A dial on top of an iron sets a thermostat far below it, and this part joins the two. Heights are from the sole. The thermostat's 6 mm brass spindle has a flat 1.8 mm from its axis, from 30 to 39 mm, and can be nearly as hot as the 200 °C sole. The dial's underside is at 75 mm. A peg of two back-to-back hooks, 4 x 6 mm, hangs from it, and its barbs catch 8.4 mm further down.

Between them is a fixed plastic floor, from 72.4 to 74.6 mm, with a 12.4 mm hole. The dial turns 270 degrees and has its own stops, so only the spindle's friction passes through. Users will pull at the dial, which must not come off, and it must always point to the right setting. We build 300,000 irons yearly.

The hot spindle rules out making this in the dial's own soft plastic. PBT-GF30 keeps its shape there and insulates the dial.

It is a 45 mm long post, about 10 mm thick, which passes the 12.4 mm hole with room to spare. The lower end has a D-shaped socket, 10 mm deep, with about 0.1 mm of play at its mouth. The flat fixes it on the spindle, and the slot for the dial's peg also fits only one way round. In a plain slot, a dial half a turn out is kept out by its stops only while the spindle is within 45 degrees of mid-range. At any other setting it snaps in just as well, and the iron can then be much hotter than it shows. So, with the flat facing +x, the half of the slot toward +y is 2.7 mm wide and not 4.2 mm, and the dial's designer is asked to narrow the hook on that side from 4 to 2.5 mm. The other hook, still 4 mm wide, can't enter the narrow half: even at the mouth, which the draft widens to 3.0 mm, it is 1 mm too wide. A dial put on the wrong way stands about 11 mm too high.

The upper end has this slot, 6.2 mm long over both halves, and a window on each side, into which the barbs snap. A 15 mm flange, 2 mm thick, stays under the floor with 0.6 mm of play. A pull on the dial ends there and not at the thermostat.

A 3.6 mm bore cores out the middle for an even wall. The injection mould parts at the flange; a pin from each half forms a socket, and two slides form the windows.

CAD program (FreeCAD, mm):

```python
"""Coupler."""

import math
import FreeCAD as App
import Part
from FreeCAD import Vector

SIDES = (1, -1)
WALL = 2.2
GAP = 0.1
PEG = (4, 6)
NARROW_HOOK = 2.5  # the peg's hook toward +y; the other has the peg's full width
DIAL_Z = 75
SPINDLE = 6
SPINDLE_FLAT = 1.8
COUPLER_Z = 30
COUPLER_FLANGE = DIAL_Z - 1 - WALL
DIAL_CATCH = 8.4


def slope(degrees):
    return math.tan(math.radians(degrees))


def cone(at, d, length, way=(0, 0, 1), draft=0.5):
    """A pin from a point along a way; it grows by its draft."""
    return Part.makeCone(d / 2, d / 2 + length * slope(draft), length, Vector(*at), Vector(*way))


def rectangle(width, depth, z):
    x, y = width / 2, depth / 2
    return Part.makePolygon([
        Vector(-x, -y, z),
        Vector(x, -y, z),
        Vector(x, y, z),
        Vector(-x, y, z),
        Vector(-x, -y, z),
    ])


def bar(at, size, length, way=(0, 0, 1), draft=0.5):
    """The same with a rectangular section, whose first size runs along x."""
    grow = 2 * length * slope(draft)
    solid = Part.makeLoft(
        [rectangle(size[0], size[1], 0), rectangle(size[0] + grow, size[1] + grow, length)], True
    )
    solid.Placement = App.Placement(Vector(*at), App.Rotation(Vector(0, 0, 1), Vector(*way)))
    return solid


def d_shaft(z, length, d, draft):
    """A shaft with a flat, from a height up; it thins by its draft."""
    thin = length * slope(draft)
    flat = d / 2 - SPINDLE / 2 + SPINDLE_FLAT
    shaft = Part.makeCone(d / 2, d / 2 - thin, length, Vector(0, 0, z))
    beyond_flat = Part.Face(Part.makePolygon([
        Vector(flat, -d, z),
        Vector(flat + d, -d, z),
        Vector(flat + d, -d, z + length),
        Vector(flat - thin, -d, z + length),
        Vector(flat, -d, z),
    ])).extrude(Vector(0, 2 * d, 0))
    return shaft.cut(beyond_flat)


def peg_slot(at, length):
    """Its half toward +y takes only the narrow hook, so the dial fits one way round."""
    x, y, z = at
    half = PEG[1] / 2 + 0.1
    wide = bar((x, y - half / 2, z), (PEG[0] + 0.2, half), length, draft=0.8)
    narrow = bar((x, y + half / 2 - 0.5, z), (NARROW_HOOK + 0.2, half + 1), length, draft=0.8)  # runs 1 mm into the wide half
    return wide.fuse(narrow).removeSplitter()


profile = Part.makePolygon([
    Vector(0, 0, COUPLER_Z),
    Vector(4.9, 0, COUPLER_Z),
    Vector(5.3, 0, COUPLER_FLANGE - 2),
    Vector(7.5, 0, COUPLER_FLANGE - 2),
    Vector(7.5, 0, COUPLER_FLANGE),
    Vector(5.3, 0, COUPLER_FLANGE),
    Vector(5.25, 0, DIAL_Z),
    Vector(0, 0, DIAL_Z),
    Vector(0, 0, COUPLER_Z),
])
coupler = Part.Face(profile).revolve(Vector(0, 0, 0), Vector(0, 0, 1), 360)
coupler = coupler.cut(d_shaft(COUPLER_Z, 10, SPINDLE + 0.25, 0.55))
coupler = coupler.cut(cone((-0.4, 0, DIAL_Z - 11), 3.6, DIAL_Z - 20 - COUPLER_Z, (0, 0, -1), 0.5))

# for the dial's hooks
coupler = coupler.cut(peg_slot((0, 0, DIAL_Z - 12), 12))
for s in SIDES:
    coupler = coupler.cut(
        bar((0, 2.8 * s, DIAL_Z - DIAL_CATCH + GAP - 1.6), (PEG[0] + 0.5, 3.2), 60, (0, s, 0), 0.2)
    )

result = coupler.removeSplitter()
Part.show(result)
```
